On the free side of a robot's tilting wrist joint, a hollow stub must carry the tilting housing outside and a gear shaft inside. Along the joint's axis, from the wrist centre: the wrist body ends in a face at 81 mm with a 72 mm bore and six M5 threads on 86 mm; a lip seal of 100 x 120 x 8 mm sits at 84 mm and a bearing of 100 x 125 x 13 mm at 93 mm; the gear shaft has bearings of 25 x 47 x 12 mm at 42 and 95.8 mm, and a spur gear starts at 108 mm. The stub's depth must be adjustable by 0.1 to 1 mm to set the shaft's bevel gears. If the reducer opposite gave no help, the outer bearing would load it with 7 kN. It runs in grease; 400 are needed a year.

All its seats are round and share one axis, so it is turned from C45, and the spigot, the outer journal and both inner seats are ground true to one another. That keeps the gear shaft true to the tilting axis.

A 71.96 mm spigot slides into the wrist body and takes the side load, which leaves the screws only to clamp. The flange stops 0.46 mm short of the body's face, the thickness of a shim that is picked to set the gears.

The flange's rim is the journal: 100 mm across, long enough for the seal and the bearing side by side. A 2 mm lip at its outer end, 106 mm across, holds the bearing's inner ring. The journal's other end is the lead-in for the seal, which already sits in the housing when the stub goes in: a plain 0.5 mm chamfer would still be 99 mm across, and could catch the seal's lip and cut it. So that end tapers down to 94.5 mm, at 30 degrees to the axis and with its corners rounded; the taper is 4.8 mm long and ends short of where the lip runs. The shim passes the lip ahead of the stub, so its designer is asked to shrink it too, from 99 to 94 mm across; that leaves 1 mm of metal outside its 6 mm screw holes.

Inside, the bore is 47 mm at either end and 42 mm between, which gives the first bearing a shoulder. Six counterbored holes sink the M5 heads clear of the spur gear. They leave only 2 mm of metal under the journal, for the last few millimetres of its length.

The model, in CadQuery:

```python
"""Trunnion."""

import math
import cadquery as cq

EDGE = 0.5  # chamfer of turned edges and milled rims
SLIP = 0.04  # off the shaft, for a sliding fit
JOURNAL = 0.012  # on a bearing's journal: k5 to m5
FREE_SEAT = 0.008
CLEARANCE = {3: 3.4, 4: 4.5, 5: 5.5, 6: 6.6, 8: 9, 10: 11, 12: 13.5, 16: 17.5, 20: 22}
COUNTERBORE = {5: 10, 6: 11, 8: 15, 10: 18, 12: 20, 16: 26}
HEAD_RIGHT = 81
TRUNNION_FROM, TRUNNION_TO, TRUNNION_D = 42, 108, 72
SCREW_CIRCLE_D, SCREW_COUNT, SCREW_SIZE = 86, 6, 5
SLEEVE_SHIM, TRUNNION_LIP, CROSS_PLAY = 0.46, 2, 0.2  # the shim, picked at assembly, sets the mitre gears' backlash
TILT_BEARING = (100, 125, 13)
B6005 = (25, 47, 12)
SEAL_LEAD_D, SEAL_LEAD_ANGLE, SEAL_LEAD_R = 94.5, 30, 1  # the taper that opens the seal's lip, and the rounding of its corners

TRUNNION_STEP, CROSS_SEAT, LIP_FROM = HEAD_RIGHT + SLEEVE_SHIM, TRUNNION_TO - B6005[2] - CROSS_PLAY, TRUNNION_TO - TRUNNION_LIP
INNER_SEAT = TRUNNION_FROM + B6005[2]

JOURNAL_D = TILT_BEARING[0] + JOURNAL
SEAL_LEAD_TO = TRUNNION_STEP + (JOURNAL_D - SEAL_LEAD_D) / 2 / math.tan(math.radians(SEAL_LEAD_ANGLE))

sleeve_r = (TRUNNION_D - SLIP) / 2
journal_r = JOURNAL_D / 2
lip_r = (TILT_BEARING[0] + 6) / 2
seat_r = (B6005[1] + FREE_SEAT) / 2
bore_r = 42 / 2

# (radius, height) points, up the outside and down the inside
outer = [
    (sleeve_r - EDGE, TRUNNION_FROM),
    (sleeve_r, TRUNNION_FROM + EDGE),
    (sleeve_r, TRUNNION_STEP),
    # The taper takes the place of the chamfer at the journal's inner end
    (SEAL_LEAD_D / 2, TRUNNION_STEP),
    (journal_r, SEAL_LEAD_TO),
    (journal_r, LIP_FROM),
    (lip_r - EDGE, LIP_FROM),
    (lip_r, LIP_FROM + EDGE),
    (lip_r, TRUNNION_TO - EDGE),
    (lip_r - EDGE, TRUNNION_TO),
]
inner = [
    (seat_r + EDGE, TRUNNION_TO),
    (seat_r, TRUNNION_TO - EDGE),
    (seat_r, CROSS_SEAT),
    (bore_r + EDGE, CROSS_SEAT),
    (bore_r, CROSS_SEAT - EDGE),
    (bore_r, INNER_SEAT + EDGE),
    (bore_r + EDGE, INNER_SEAT),
    (seat_r, INNER_SEAT),
    (seat_r, TRUNNION_FROM + EDGE),
    (seat_r + EDGE, TRUNNION_FROM),
]

trunnion = cq.Workplane("XZ").polyline(outer + inner).close().revolve(360, (0, 0, 0), (0, 1, 0))

# Both corners of the seal's taper
trunnion = (
    trunnion.edges("%CIRCLE")
    .filter(lambda e: e.radius() > SEAL_LEAD_D / 2 - 0.1 and e.Center().z < SEAL_LEAD_TO + 0.1)
    .fillet(SEAL_LEAD_R)
)

# Screw holes
trunnion = (
    trunnion.faces(">Z")
    .workplane(origin=(0, 0, TRUNNION_TO))
    .polarArray(SCREW_CIRCLE_D / 2, 180 / SCREW_COUNT, 360, SCREW_COUNT)
    .cboreHole(CLEARANCE[SCREW_SIZE], COUNTERBORE[SCREW_SIZE], 6, depth=TRUNNION_TO - HEAD_RIGHT + 1)
)

result = trunnion
```
